Design the right half of a toy excavator's hollow boom, split along its middle plane. The left side must show no screws. Coordinates are forward and up from the foot pin; widths are from the middle plane. All pins are 4 mm.

The foot turns between cheeks at 27.9. At (85, 100.5) a pin carries both lift cylinders, whose eyes start at 32.3 and are centred at 38.3; each pushes or pulls up to 60 N. At (239, 101) the boom forks round the arm's hub, which reaches 14.0. At (114, 140) the arm cylinder hangs on 5 mm trunnions, its shoulders at 7.8.

Switch wires run inside. Four lead clips, 4 mm thick, are held in the seam along the back. An end switch, 12.8 x 6.5 x 5.8 mm, sits behind the elbow, its lever 12.5 mm from the pin. Another, below the foot, has its lever 14.5 mm from the pin and must trip when the boom is 18 degrees below the position given here. Both switches are centred at 8.6, and trip when the lever is pressed 0.9 mm. We build 20,000 a year.

Stress matters in one spot: the side wall round the boss that reaches out to the lift cylinder. The pin runs through both halves, so each boss takes its 60 N in its bore, some 14 mm from the wall's middle: 0.84 N m. That is under 3 MPa at the boss's hollow root, but the 2 mm wall at its edge, 8 mm from the pin's axis, bends at about 0.95 x 840 / (8 x 2 x 2) = 25 MPa. ABS yields near 40 MPa, so 2 mm walls will do, but the part as drawn has a sharp corner there. It needs a 1 mm fillet round the boss's outer root before the mould is cut. Splitting the boom lets wires, switch and clips be laid in.

The boom is 18 mm to a side and flares to 25 at the foot, which brings the foot's hub close to its cheeks. The front is cut open as a fork, with a boss inside that leaves 0.2 mm beside the arm. A 3 mm plate on the back takes the trunnion in a 5.2 mm hole.

Seven towers sink screw heads from this side and reach across the seam, so the left half stays clean. Rails hold the elbow's switch, and a 2.2 mm cam on the foot trips the lower one. The mould's parting steps up under the fork.

The part in CadQuery (millimetres):

```python
"""Boom right, from the foot pin: forward is -x, up is y, and the finished half lies at -z.

boom_half draws it toward +z, and the last step mirrors it. FOOT, BOOM_EYE, ELBOW and ARM_BASE
are measured from the machine's slew axis and the ground.
"""

import math
import cadquery as cq

WALL, RIB = 2.0, 1.2
DRAFT, RIB_DRAFT = 1.0, 0.6
BOSS_D, PILOT_L, CLEAR_D, HEAD_ROOM_D, TOWER_D = 5.6, 7.5, 2.8, 5.6, 8.4  # for 2.6 tapping screws
PIN_BORE = 4.2
PIN_LAND = 6.0
LEAD_HOLE = 3.0
CYLINDER_Y = 38.3
FOOT = (-15.0, 130.0)
BOOM_EYE = (-100.0, 230.5)
ELBOW = (-254.0, 231.0)
ARM_BASE = (-129.0, 270.0)
BOOM_RANGE = (-18, 42)
CHEEK = (27.5, 30.5)
BOOM_HALF, BOOM_FLARE, BOOM_PART, BOOM_PANEL, FOOT_R = 18.0, 25.0, 8.0, 0.7, 14.0
BOOM = [(0, 0, FOOT_R), (-19, 56, 0), (-65.5, 130, 0, 50), (-254.5, 116.5, 0, 13), (-254.5, 87, 0, 13), (-224, 82, 0), (-79, 78.5, 0, 45)]
FLARE_FROM, FLARE_ANGLE, FLARE_LENGTH = (-19, 56), -52.0, 44.0
FOOT_BLOCK, FOOT_BLOCK_HALF = [(-27.5, 18), (-27.5, -7, 3), (-7, -9), (-7, 18)], 20.0  # in front of the foot, it shrouds the bracket's gap
FORK_LINE = [(-222, 70), (-222, 92), (-202, 112), (-202, 130)]  # the top wall ends a finger's room short of the stretched arm's heel
BOOM_SCREWS = [(-17, 24), (-42, 68), (-70, 113), (-108, 89), (-128, 115), (-165, 91), (-198, 109)]
BOOM_RIBS = [(-30, 44, 38), (-62, 86, 50), (-145, 102, 90), (-182, 100, 90)]
CLIPS = [(-190, 126), (-61, 123), (-24, 72), (1, 33)]  # the lowest stays a finger's room from the hood at full lift
CLIP_T = 4.0
BOOM_LEAD_HOLE = (20, 4)  # behind the foot, for the end switches' wires
ARM_HALF = 14.0
HUB_R = 12.0
BOOM_EYE_HALF = 6.0
LOBE_H, LEVER_GAP, LEVER_TRIP, LEVER_FLAT, SWITCH_Z = 2.2, 0.5, 0.9, 0.65, 8.6  # a lobe presses its lever 0.5 past the trip before a nut is home
TRUNNION_D = 5.0


def towards(angle, length=1.0, start=(0, 0)):
    return start[0] + length * math.cos(math.radians(angle)), start[1] + length * math.sin(math.radians(angle))


def less(point, origin):
    return point[0] - origin[0], point[1] - origin[1]


def bearing(start, end):
    return math.degrees(math.atan2(end[1] - start[1], end[0] - start[0]))


def rect(x0, x1, y0, y1, radius=0.0):
    return [(x0, y0, radius), (x1, y0, radius), (x1, y1, radius), (x0, y1, radius)]


def bar(middle, length, width, angle):
    return [towards(angle + 90, b * width / 2, towards(angle, a * length / 2, middle)) for a, b in ((-1, -1), (1, -1), (1, 1), (-1, 1))]


def around(*discs):
    """Corners of the outline that wraps discs (x, y, r) anticlockwise; (x, y, 0, r) is a corner with a fillet."""
    ways = [bearing(a, b) + math.degrees(math.asin((a[2] - b[2]) / math.dist(a[:2], b[:2]))) for a, b in zip(discs, discs[1:] + discs[:1])]
    corners = []
    for k, (x, y, r, *blend) in enumerate(discs):
        sweep = (ways[k] - ways[k - 1]) % 360
        parts = math.ceil(sweep / 120)
        reach = r / math.cos(math.radians(sweep / parts / 2)) if r else 0
        corners += [(*towards(ways[k - 1] - 90 + (m + 0.5) * sweep / parts, reach, (x, y)), r) for m in range(parts)] if r else [(x, y, *blend)]
    return corners


def outline(corners, z=0.0, inset=0.0):
    """The wire at z through corners (x, y) or (x, y, fillet), drawn inset further in."""
    if sum(a[0] * b[1] - a[1] * b[0] for a, b in zip(corners, corners[1:] + corners[:1])) < 0:
        corners = corners[::-1]
    points, arcs, edges = [cq.Vector(c[0], c[1], z) for c in corners], [], []
    for k, corner in enumerate(corners):
        come, go = (points[k] - points[k - 1]).normalized(), (points[(k + 1) % len(points)] - points[k]).normalized()
        turn = math.atan2(come.cross(go).z, come.dot(go))
        tip = points[k] + cq.Vector(0, 0, 1).cross(come + go) * (inset / (1 + come.dot(go)))
        radius = corner[2] - inset * math.copysign(1, turn) if len(corner) > 2 and corner[2] else 0
        radius = radius if radius > 0.25 else 0
        leg = radius * math.tan(abs(turn) / 2)
        middle = tip + (go - come).normalized() * (radius * (1 / math.cos(turn / 2) - 1)) if radius else tip
        arcs.append((tip - come * leg, middle, tip + go * leg))
    for (start, middle, end), following in zip(arcs, arcs[1:] + arcs[:1]):
        if (start - end).Length > 1e-6:
            edges.append(cq.Edge.makeThreePointArc(start, middle, end))
        if (end - following[0]).Length > 1e-6:
            edges.append(cq.Edge.makeLine(end, following[0]))
    return cq.Wire.assembleEdges(edges)


def prism(corners, z0, z1, draft=DRAFT, inset=0.0):
    """An outline extruded from z0 to z1, narrowing by its draft."""
    root = outline(corners, z0, inset)
    if not draft:
        return cq.Workplane(obj=cq.Solid.extrudeLinear(root, [], cq.Vector(0, 0, z1 - z0)))
    tip = outline(corners, z1, inset + abs(z1 - z0) * math.tan(math.radians(draft)))
    return cq.Workplane(obj=cq.Solid.makeLoft([root, tip], True))


def boss(at, d, z0, z1, draft=RIB_DRAFT):
    """A round pad, d across at z0 and narrowing toward z1."""
    height = abs(z1 - z0)
    start, way = cq.Vector(at[0], at[1], z0), cq.Vector(0, 0, 1 if z1 > z0 else -1)
    if draft:
        return cq.Workplane(obj=cq.Solid.makeCone(d / 2, d / 2 - height * math.tan(math.radians(draft)), height, start, way))
    return cq.Workplane(obj=cq.Solid.makeCylinder(d / 2, height, start, way))


def flared(d, height, draft=RIB_DRAFT):
    """The size at the root of a pad that is d at its tip."""
    return d + 2 * height * math.tan(math.radians(draft))


def lead_in(at, d, z, way, size=0.4):
    """A chamfer at the mouth of a hole that runs from z along way."""
    return boss(at, d + 2 * size, z, z + way * (size + 0.1), 45)


def pin_bores(body, at, inside, face):
    """Bores that bear next to the outer face."""
    relief = flared(PIN_BORE + 0.2, face - PIN_LAND - inside)
    return (
        body.cut(boss(at, flared(PIN_BORE, PIN_LAND + 1), face + 1, face - PIN_LAND))
        .cut(boss(at, relief, inside, face - PIN_LAND))
        .cut(lead_in(at, flared(PIN_BORE, PIN_LAND), face, -1))
        .cut(lead_in(at, relief, inside, 1))
    )


def eye_bores(body, at, inside, face):
    """Short bores for a pin, with a lead-in at each mouth."""
    return (
        body.cut(boss(at, PIN_BORE, inside - 1, face + 1, 0))
        .cut(lead_in(at, PIN_BORE, face, -1))
        .cut(lead_in(at, PIN_BORE, inside, 1))
    )


def rim_place(corners, near):
    """The point of an outline nearest to near, and the way that it faces."""
    spot = cq.Vertex.makeVertex(near[0], near[1], 0)
    side = min(prism(corners, -1, 1, 0).faces().vals(), key=lambda face: face.distance(spot))
    out = side.normalAt(cq.Vector(near[0], near[1], 0))
    angle = bearing((0, 0), (out.x, out.y))
    return towards(angle, -side.distance(spot), near), angle


def radial(point, angle):
    """A plane at point whose z runs along angle, and whose y is the piece's z."""
    return cq.Plane(origin=(*point, 0), xDir=(*towards(angle + 90), 0), normal=(*towards(angle), 0))


ORIGIN = (0, 0)


def screw_seat(ceiling):
    """How far beyond the seam the head of such a screw bears."""
    return ceiling - PILOT_L - WALL


def screw_tower(body, at, ceiling, face):
    """A tower from the outer face across the seam, which sinks the screw's head."""
    seat = -screw_seat(ceiling)
    return (
        body.union(boss(at, flared(TOWER_D, ceiling - seat), ceiling + 0.1, seat - WALL - 1))
        .cut(boss(at, flared(HEAD_ROOM_D, face - seat), face, seat))
        .cut(boss(at, CLEAR_D, seat, seat - WALL, 0))
        .cut(boss(at, BOSS_D + 0.2, seat - WALL, seat - WALL - 1, 0))
    )


def lobe(radius, switch_angle, travel, z0, z1, nose=3.0):
    """A cam on a hub: after that travel its flank trips the end switch, and its crest is still to come."""
    centre, trip = radius + LOBE_H - nose, radius + LEVER_GAP + LEVER_TRIP
    lag = math.degrees(math.acos((centre**2 + trip**2 - nose**2) / (2 * centre * trip)) + math.atan(LEVER_FLAT / trip))
    return boss(towards(switch_angle - travel - math.copysign(lag, travel), centre), 2 * nose, z0, z1)


def switch_seat(body, pivot, radius, angle, ceiling):
    """Two rails between which a microswitch slides toward the hub at pivot, and ribs under it."""
    for offset, width, z in ((-7.1, RIB + 0.1, SWITCH_Z - 1), (7.1, RIB + 0.1, SWITCH_Z - 1), (-3, RIB + 0.3, SWITCH_Z + 2.9), (3, RIB + 0.3, SWITCH_Z + 2.9)):
        middle = towards(angle - 90, 5 + offset, towards(angle, radius + LEVER_GAP + 8.2, pivot))
        body = body.union(prism(bar(middle, 6.4, width, angle), ceiling + 0.1, z, RIB_DRAFT))
    return body


def boom_side(depth):
    """All that lies depth or more under the boom's side, which flares toward the foot."""
    kink = depth * (BOOM_FLARE - BOOM_HALF) / FLARE_LENGTH / 2
    across = radial(FLARE_FROM, FLARE_ANGLE - 90)
    return (
        cq.Workplane(across)
        .workplane(offset=-300)
        .polyline([(-300, -5), (120, -5), (120, BOOM_FLARE - depth), (FLARE_LENGTH + kink, BOOM_FLARE - depth), (kink, BOOM_HALF - depth), (-300, BOOM_HALF - depth)])
        .close()
        .extrude(600)
    )


def boom_ceiling(at):
    """How far the inside of the boom's wall stands from the seam, over a screw."""
    run = sum(a * b for a, b in zip(less(at, FLARE_FROM), towards(FLARE_ANGLE))) + TOWER_D / 2
    return round(BOOM_HALF - BOOM_PANEL - WALL + max(run, 0) / FLARE_LENGTH * (BOOM_FLARE - BOOM_HALF), 1)


def boom_fork_gap():
    return prism(FORK_LINE + [(-270, 130), (-270, 70)], -2, BOOM_HALF - BOOM_PANEL - WALL)


def boom_half():
    shape, depth = around(*BOOM), BOOM_PANEL + WALL
    ceiling = BOOM_HALF - depth
    elbow, eye, lug = less(ELBOW, FOOT), less(BOOM_EYE, FOOT), less(ARM_BASE, FOOT)

    panel = (
        prism(shape, BOOM_PART, BOOM_FLARE + 1, 0, inset=2.6)
        .cut(prism(rect(-270, -218, 60, 140), 0, 30, 0))
        .cut(boom_side(BOOM_PANEL))
    )

    room = prism(shape, 0, BOOM_FLARE, inset=WALL - 0.2).intersect(boom_side(depth))
    for x, y, a in BOOM_RIBS:
        room = room.cut(prism(bar((x, y), 70, RIB + 0.3, a), BOOM_FLARE, 9, RIB_DRAFT))
    room = room.union(prism(FOOT_BLOCK, 0, FOOT_BLOCK_HALF - WALL, inset=WALL - 0.2))

    half = (
        prism(shape, BOOM_PART, BOOM_FLARE + 1)
        .union(prism(shape, BOOM_PART, 0, RIB_DRAFT))
        .intersect(boom_side(0))
        .cut(panel)
        .union(prism(FOOT_BLOCK, BOOM_PART, FOOT_BLOCK_HALF))
        .union(prism(FOOT_BLOCK, BOOM_PART, 0, RIB_DRAFT))
        .union(prism(around((*lug, 4.5), (-122, 130, 0, 8), (-131, 123.5, 0), (-97, 126, 0), (-105, 131, 0, 8)), BOOM_PART, BOOM_PART + 3, 0))
        .union(prism(rect(-225, -219, 83, 118), BOOM_HALF - 0.1, BOOM_HALF + 0.9, 20))  # collar
        .union(prism([(-227.5, 87), (-227.5, 115), (-251, 113.5, 10), (-251, 90, 10)], BOOM_HALF, BOOM_HALF + 1, 20))  # fork plate
        .union(boss(eye, 16, BOOM_HALF - 1, CYLINDER_Y - BOOM_EYE_HALF - 0.2, 10).edges(">Z").chamfer(0.6))
        .union(prism(rect(-206, -194, 79.5, 83, 1), BOOM_PART, 4, 2))  # lifting lug
        .union(prism(rect(-206, -194, 79.5, 83, 1), BOOM_PART, 10, 2))
    )
    for z in (3, 13):
        half = half.union(lobe(FOOT_R, -90, -BOOM_RANGE[0], BOOM_PART, z))
    half = (
        half.cut(room)
        .cut(boom_fork_gap())
        .cut(boss(eye, 11.5, ceiling, CYLINDER_Y - 9.5, 10))
        .union(boss(ORIGIN, 8.4, BOOM_FLARE - 1, 0))
        .union(boss(ORIGIN, 8.4, BOOM_FLARE - 1, CHEEK[0] + 0.1).edges(">Z").chamfer(0.8))
        .union(boss(elbow, 12, ceiling, ARM_HALF + 0.2, 45))
    )
    half = eye_bores(half, elbow, ARM_HALF + 0.2, BOOM_HALF + 1)
    half = eye_bores(half, eye, CYLINDER_Y - 9.5, CYLINDER_Y - BOOM_EYE_HALF - 0.2)
    half = half.cut(boss(lug, TRUNNION_D + 0.2, -1, 40, 0))
    half = pin_bores(half, ORIGIN, 0, CHEEK[0] + 0.1)
    for at in BOOM_SCREWS:
        half = screw_tower(half, at, boom_ceiling(at), boom_ceiling(at) + depth + 1)
    half = switch_seat(half, elbow, HUB_R, 0, ceiling)
    for near_to in CLIPS:
        at, angle = rim_place(shape, near_to)
        half = half.cut(prism(bar(at, 9, CLIP_T + 0.2, angle), -1, 2.05, 0))
    lead_hole = cq.Workplane(radial(*rim_place(shape, BOOM_LEAD_HOLE))).workplane(offset=-4).circle((LEAD_HOLE + 0.4) / 2).extrude(6)
    return half.cut(lead_hole)


result = boom_half().mirror("XY")
```
